One joint in a robot's shelf lift must also tell the controller when the lift is fully down or fully up. The pin passes through a link plate, a lever with a dry 20 mm bush and a second link plate, 33 over their outer faces, and carries up to 2.1 kN while the lever rocks; two inductive switches, 12 in diameter with a range of 4, face the joint along the pin's axis at its lowest and highest positions, 60 apart, with their faces 14 from the nearer link plate. The pin must come out for service, and 400 are needed a year.

The link plate itself stays 14 from the switches, more than three times their range, so they cannot mistake it for the target. I bring the target to them with a head 12 long, which leaves a gap of 2, half the range. At 24 across, the head covers the whole 12 mm sensing face and allows for some sideways error.

The journal is 19.96 in diameter, to run in the bush. Load hardly matters: 2.1 kN in double shear is 3 MPa. Wear does, so the pin is turned from 42CrMo4, hardened and ground.

Beyond the 33 mm grip, a groove takes a standard 20 mm circlip, and a chamfered end leads the pin in. With the circlip and the switches' bracket off, it draws out toward its head.

CAD program (CadQuery, mm):

```python
"""Flag pin."""

import cadquery as cq

PLATE_T = 20  # levers, crank, seats and bearing blocks
LINK_T = 6
PIN_D = 20
RUNNING = 0.04
CLIP_GROOVE_D = 19
CLIP_GROOVE_W = 1.3
LINK_GAP = 0.5
LINK_GRIP = PLATE_T + 2 * (LINK_GAP + LINK_T)
FLAG_L = 12


def journal(z, length, d=PIN_D):
    """Profile of a pin's end from z: journal, circlip groove and lead-in."""
    r, g, floor = d / 2, z + length, CLIP_GROOVE_D / 2
    return [(r, z), (r, g), (floor, g), (floor, g + CLIP_GROOVE_W), (r, g + CLIP_GROOVE_W), (r, g + 3.2), (r - 0.8, g + 4), (0, g + 4)]


def headed_pin(head):
    return [(0, -head), (11.5, -head), (12, 0.5 - head), (12, 0), *journal(0, LINK_GRIP, PIN_D - RUNNING)]


def make_flag_pin():
    return cq.Workplane("XZ").polyline(headed_pin(FLAG_L)).close().revolve(360, (0, 0, 0), (0, 1, 0))


result = make_flag_pin()
```
